Front top cover of a pool robot. Datum: floor under its centre; x rearward, z up, mm.
- Housing: 4.8 mm screws at (−28, ±124), seats at z 239; slots behind its front rim at (−142, ±81), ledge top z 232, 2.5 thick.
- Lifting handle: flat feet at z 238, 4.8 mm screws from below with 15 mm washers at (−116, ±104). Pull 220 N at (−154, 0, 264), 0.8 up and 0.6 forward.
- Cable, 8 mm, at (−119, −62), already connected when the cover goes on. Its split grommet needs a 25 mm hole in a 2.5 mm wall at z 242.
- Lid: begins at x −45. Its latch pulls up with 30 N under the cover's rear edge, top z 278.5. The latch's pad reaches x −78, y ±20, underside z 279; a finger must get under it.
- Water manifold: roof at z 224, pushed up with about 40 N; hold it at (−104, ±30).
- Sun, chlorine. 30,000 a year.

The cover carries the whole robot when it is lifted, and it lies in the sun. I mould it in ASA with a 2.5 mm wall.

The handle pulls ahead of the housing's slots, so the front edge takes nearly all the lift: (176 × 126 − 132 × 25)/114 = 166 N. Two toes, each 21 mm wide, slide under the rim there; a slide in the mould frees them. At the rear, two bulkheads end in ribbed ears for the screws.

Under the handle's feet the wall grows to 3.6 mm, with 4.5 mm pads for the washers. A 9 mm slot from the front edge to the grommet's hole lets me lay the connected cable in sideways.

The latch's seat is flat, and ahead of it a well goes down to z 266, which leaves 13 mm for a finger under the pad. Two hollow posts end 1 mm above the manifold's roof: they don't force it down in assembly, but stop it when the pump pushes.

The model, in CadQuery:

```python
"""Cover."""

import cadquery as cq
from math import acos, cos, hypot, radians, tan

BIG = (4.8, 19, 4, 5.3, 9.6)
CLEAR = 3
DRAFT = 0.6
WALL = 2.5
HOUSING_ROWS = [(90, -204, 213, 182), (125, -198, 210, 178), (165, -187, 205, 170), (205, -170, 196, 158), (243, -153, 183, 144)]
RISE = tan(radians(3.3))
RIM = 2.5
LEDGE_DROP = 3
TOP_Z = HOUSING_ROWS[-1][0]
CANOPY_ROWS = [(-166, 231, 40, 100, 229, 227), (-150, 237.5, 50, 100, 236, 235), (-135, 244, 55, 104, 240.5, 239), (-118, 253, 58, 116, 244, 241),
               (-104, 265, 62, 132, 246, 243), (-94, 275, 66, 140, 248, 245), (-78, 280, 68, 140, 251, 247), (-45, 283, 64, 136, 253, 250),
               (-10, 284, 52, 108, 258, 255), (30, 283, 45, 88, 260, 256), (70, 279, 42, 78, 261, 257), (104, 274, 40, 72, 261, 258),
               (124, 285, 40, 70, 262, 258), (150, 274, 41, 70, 261, 259), (176, 263, 42, 72, 260, 259), (192, 260, 42, 72, 258, 257)]
SEAM_X, SEAM, CANOPY_LEAN = -45, 0.6, (16, 3, 15)
FOOT_Z, FOOT_X, FOOT_IN, FOOT_SCREW = 238, -101, 84, (-116, 104)
FOOT_WALL = 3.6
FOOT_PAD = 4.5
FOOT_PAD_D = 19
CABLE_AT = (-119, -62)
GROMMET_Z = 242
GROMMET_HOLE = 25
COVER_SCREWS, EAR_Z, HOOK_Y, HOOK_HALF, COVER_POST = [(-28, -124), (-28, 124)], 239, 81, 10.5, (-104, 30)
LATCH_HALF = 20
LATCH_SEAT = 278.5
FINGER_X, FINGER_Z = (-112, -62), 266  # the well under the latch's pad
MANIFOLD_TOP = 224
MANIFOLD_PLAY = 1


def box(x0, x1, y0, y1, r=0):
    """The corners of a rectangle."""
    return [(x0, y0, r), (x1, y0, r), (x1, y1, r), (x0, y1, r)]


def grown(corners, by):
    """Corners (x, y, radius) moved outward: each with its point, the ways in and out, and its new radius."""
    points = [cq.Vector(c[0], c[1]) for c in corners]
    hand = 1 if sum(a.cross(b).z for a, b in zip(points, points[1:] + points[:1])) > 0 else -1
    out = []
    for k, (p, c) in enumerate(zip(points, corners)):
        a, b = (p - points[k - 1]).normalized(), (points[(k + 1) % len(points)] - p).normalized()
        normal = cq.Vector(a.y + b.y, -a.x - b.x) * (hand / (1 + a.dot(b)))
        r = c[2] if len(c) > 2 else 0
        out.append((p + normal * by, a, b, r and max(r + by * (1 if hand * a.cross(b).z > 0 else -1), 0.2)))
    return out


def outline(corners, z=0, grow=0):
    """A closed line of straights and corner arcs."""
    ends, edges = [], []
    for p, a, b, r in grown(corners, grow):
        half, p = acos(max(-1, min(1, a.dot(b)))) / 2, p + cq.Vector(0, 0, z)
        ends.append((p - a * (r * tan(half)), p + (b - a).normalized() * (r / cos(half) - r), p + b * (r * tan(half)), r) if r else (p, p, p, 0))
    for (start, middle, end, r), following in zip(ends, ends[1:] + ends[:1]):
        if r:
            edges.append(cq.Edge.makeThreePointArc(start, middle, end))
        edges.append(cq.Edge.makeLine(end, following[0]))
    return cq.Wire.assembleEdges(edges)


def prism(corners, z0, z1, draft=DRAFT, plane="XY", grow=0):
    """An extrusion from z0 that narrows toward z1."""
    at = cq.Plane.named(plane)
    place = cq.Location(at)
    start = outline(corners, z0, grow).moved(place)
    if not draft:
        return cq.Workplane(obj=cq.Solid.extrudeLinear(start, [], at.zDir * (z1 - z0)))
    end = outline(corners, z1, grow - abs(z1 - z0) * tan(radians(draft))).moved(place)
    return cq.Workplane(obj=cq.Solid.makeLoft([start, end], True))


def peg(d, z0, z1, draft=DRAFT, xy=(0, 0)):
    """A round pin or hole, d across at z0, that narrows toward z1."""
    profile = [(0, z0), (d / 2, z0), (d / 2 - abs(z1 - z0) * tan(radians(draft)), z1), (0, z1)]
    return cq.Workplane("XZ").polyline(profile).close().revolve(360, (0, 0, 0), (0, 1, 0)).translate((xy[0], xy[1], 0))


def both(solid):
    """A solid and its mirror image on the other side of the robot."""
    return solid.mirror("XZ", union=True)


def blend(rows, x):
    """The row at x on curves that pass through the rows and never overshoot them."""
    rates = [[(v - u) / (b[0] - a[0]) for u, v in zip(a, b)] for a, b in zip(rows, rows[1:])]
    slopes = [rates[0], *([2 * p * q / (p + q) if p * q > 0 else 0 for p, q in zip(a, b)] for a, b in zip(rates, rates[1:])), rates[-1]]
    k = min(max(sum(r[0] <= x for r in rows) - 1, 0), len(rows) - 2)
    h = rows[k + 1][0] - rows[k][0]
    t = (x - rows[k][0]) / h
    return [(1 + 2 * t) * (1 - t) ** 2 * a + t * (1 - t) ** 2 * h * p + t * t * (3 - 2 * t) * b + t * t * (t - 1) * h * q for a, b, p, q in zip(rows[k], rows[k + 1], slopes[k], slopes[k + 1])]


def plan(z, front, rear, half, inset=0):
    """A section of the housing: bowed front, sides and rear, blended at the corners."""
    side = [(front + 25, half - 9), (-25, half + 9), (rear - 12, half - 15)]
    corners = [(front - 17, 0), *[(x, -y) for x, y in side], (rear + 6, 0), *side[::-1]]
    reach = {1: (42, 52), 3: (66, 58), 5: (58, 66), 7: (52, 42)}
    nodes = grown(corners, -inset)
    blends = {k: (nodes[k][0] - nodes[k][1] * (a - 0.8 * inset), nodes[k][0] + nodes[k][2] * (b - 0.8 * inset)) for k, (a, b) in reach.items()}
    spans = [(blends[k][0], nodes[k][0], blends[k][1]) if k % 2 else (blends[(k - 1) % 8][1], nodes[k][0], blends[k + 1][0]) for k in range(8)]
    return cq.Wire.assembleEdges([cq.Edge.makeBezier([cq.Vector(p.x, p.y, z + p.x * RISE) for p in span]) for span in spans])


def ledge_z(x):
    return TOP_Z - LEDGE_DROP + x * RISE


def hook_place():
    """Where a hook of the cover passes the ledge: x points into the housing, y up, from the foot of its rim."""
    front = min(plan(*HOUSING_ROWS[-1], RIM).Edges(), key=lambda e: e.Center().x)
    along = min((k / 200 for k in range(201)), key=lambda t: abs(front.positionAt(t).y - HOOK_Y))
    x, way = front.positionAt(along).x, front.tangentAt(along)
    inward = cq.Vector(1, -way.x / way.y, 0)
    return cq.Plane(origin=(x, HOOK_Y, ledge_z(x)), xDir=inward, normal=inward.cross(cq.Vector(0, 0, 1)))


def canopy_section(x, wall):
    """Across the top at x: crown, two hollow flanks and two shoulders."""
    _, crown, spine, foot, low, edge = blend(CANOPY_ROWS, x)
    before, after = blend(CANOPY_ROWS, x - 3), blend(CANOPY_ROWS, x + 3)
    sink = [wall * hypot(1, (after[k] - before[k]) / 6) for k in (1, 4, 5)]
    crown, low, edge, spine, foot = crown - sink[0], low - sink[1], edge - sink[2], spine - 0.4 * wall, foot - 0.4 * wall
    sag, run = min(1.5, (crown - low) / 4), (foot - spine) / 3
    half = [[(spine, crown - sag), (spine + run * 0.8, crown - sag * (1 + 1.6 * run / spine)), (foot - run * 1.6, low + (low - edge) * run * 1.6 / (165 - foot)), (foot, low)], [(foot, low), (165, edge)], [(165, edge), (165, 215)]]
    spans = [[(-spine, crown - sag), (0, crown + sag), (spine, crown - sag)], *half, [(165, 215), (-165, 215)], *[[(-y, z) for y, z in span[::-1]] for span in half[::-1]]]
    edges = []
    for span in spans:
        points = [cq.Vector(x, y, z) for y, z in span]
        edges.append(cq.Edge.makeBezier(points) if len(points) > 2 else cq.Edge.makeLine(*points))
    return cq.Wire.assembleEdges(edges)


def canopy(wall=0):
    """The cover's part of the white top as one body, or the room under it."""
    start, end, count = -163, SEAM_X + 6, 20
    top = cq.Solid.makeLoft([canopy_section(start + (end - start) * k / (count - 1), wall) for k in range(count)])
    _, x0, x1, half = HOUSING_ROWS[-1]
    inset, below = RIM + 0.3 + wall, wall / 5
    sides = cq.Solid.makeLoft([plan(TOP_Z - LEDGE_DROP + 0.05 - below, x0, x1, half, inset), plan(TOP_Z + 50, x0 + CANOPY_LEAN[0], x1 - CANOPY_LEAN[1], half - CANOPY_LEAN[2], inset)], True)
    return cq.Workplane(obj=top).intersect(cq.Workplane(obj=sides))


FOOT_NOTCH = [(-175, FOOT_Z), (FOOT_X, FOOT_Z, 6), (FOOT_X + 11, FOOT_Z + 15, 20), (FOOT_X + 24, FOOT_Z + 55), (-175, FOOT_Z + 55)]


def cover_dents(grow=0):
    """Flat seats for the handle's feet, the grommet and the latch, and a well for the finger that lifts the latch. The feet's seats have a thicker wall."""
    more = grow * FOOT_WALL / WALL
    foot = prism(FOOT_NOTCH, 60, 170, 0, "XZ", more).intersect(prism(box(-200, 0, -200, -FOOT_IN), FOOT_Z - 6, 300, -12, grow=more - 1.3))
    return [both(foot), peg(34 + 2 * grow, GROMMET_Z - grow, 290, -5, CABLE_AT), prism(box(-80, -30, -LATCH_HALF - 1, LATCH_HALF + 1, 5), LATCH_SEAT - grow, 290, -5, grow=grow),
            prism(box(*FINGER_X, -LATCH_HALF - 1, LATCH_HALF + 1, 5), FINGER_Z - grow, 290, -5, grow=grow)]


def cover_room(wall=WALL):
    room = canopy(wall)
    for dent in cover_dents(wall):
        room = room.cut(dent)
    return room


def cover_hooks():
    """Two toes that slide under the housing's rim."""
    toe = [(3.8, 4.6), (2.6, 4.6), (0.9, 1), (0.7, -WALL - 0.3), (-1.2, -WALL - 0.5), (-1.2, -WALL - 2.4), (3.4, -WALL - 3.2)]
    hook = cq.Workplane(hook_place()).polyline(toe).close().extrude(14, both=True)
    return both(hook.intersect(prism(box(-170, -120, HOOK_Y - HOOK_HALF, HOOK_Y + HOOK_HALF), 220, 240, 0)))


def cover_holes():
    slot = prism(box(-170, CABLE_AT[0], CABLE_AT[1] - 4.5, CABLE_AT[1] + 4.5), 228, 250, -1)  # the cable is laid in from the front
    return [slot, peg(GROMMET_HOLE, GROMMET_Z - 4, GROMMET_Z + 1, 0, CABLE_AT), both(peg(BIG[CLEAR], FOOT_Z - FOOT_PAD - 1, FOOT_Z + 1, 0, FOOT_SCREW))]


def cover_post(d, draft, wall):
    """A post or its core, from just above the manifold's roof up into the cover."""
    foot = MANIFOLD_TOP + MANIFOLD_PLAY
    return both(peg(d, foot, 285, draft, COVER_POST).intersect(canopy(wall)).union(peg(d, foot, EAR_Z, draft, COVER_POST)))


def behind_seam():
    return prism(box(SEAM_X - SEAM / 2 + 0.1, 0, -170, 170), EAR_Z - 6, 300, -0.55)


edge = SEAM_X - SEAM / 2
cover = canopy()
for dent in cover_dents():
    cover = cover.cut(dent)
cover = cover.cut(cover_room())
# shaves a few tenths off the widest point of the rim, where the gate is cut off
cover = cover.intersect(prism(box(-250, 250, -143.2, 143.2), 50, 300, 0))
cover = cover.union(both(peg(FOOT_PAD_D, FOOT_Z - 1, FOOT_Z - FOOT_PAD, 3, FOOT_SCREW)))  # pads for the washers of the handle's screws

# two bulkheads with the screw ears
x, y = COVER_SCREWS[1]
bulkhead = prism(box(edge - 2.7, edge + 2, y - 18, y + 20), EAR_Z + 35, EAR_Z).intersect(canopy(WALL / 2))
cover = cover.union(both(bulkhead)).cut(behind_seam())
ear = prism([(edge - 1.5, y - 8), (x + 8, y - 8, 6), (x + 8, y + 8, 6), (edge - 1.5, y + 8)], EAR_Z, EAR_Z + 3, 1)
cover = cover.union(both(ear))
rib_side = (
    cq.Workplane("XZ")
    .polyline([(edge - 2, EAR_Z), (x + 1, EAR_Z), (x + 1, EAR_Z + 2.8), (edge - 2, EAR_Z + 10.5)])
    .close()
    .extrude(170, both=True)
)
for side in (-7, 7):
    rib = prism(box(edge - 2, x + 2, y + side - 0.9, y + side + 0.9), EAR_Z + 2, EAR_Z + 12).intersect(rib_side)
    cover = cover.union(both(rib))

cover = cover.union(cover_hooks()).union(cover_post(9, -DRAFT, WALL / 2))  # the posts hold the manifold down, ahead of the pump's push
cover = cover.cut(cover_post(6, DRAFT, WALL))
for hole in cover_holes():
    cover = cover.cut(hole)
cover = cover.cut(cq.Workplane("XY", origin=(0, 0, EAR_Z - 1)).pushPoints(COVER_SCREWS).circle(BIG[CLEAR] / 2).extrude(5))

result = cover
```
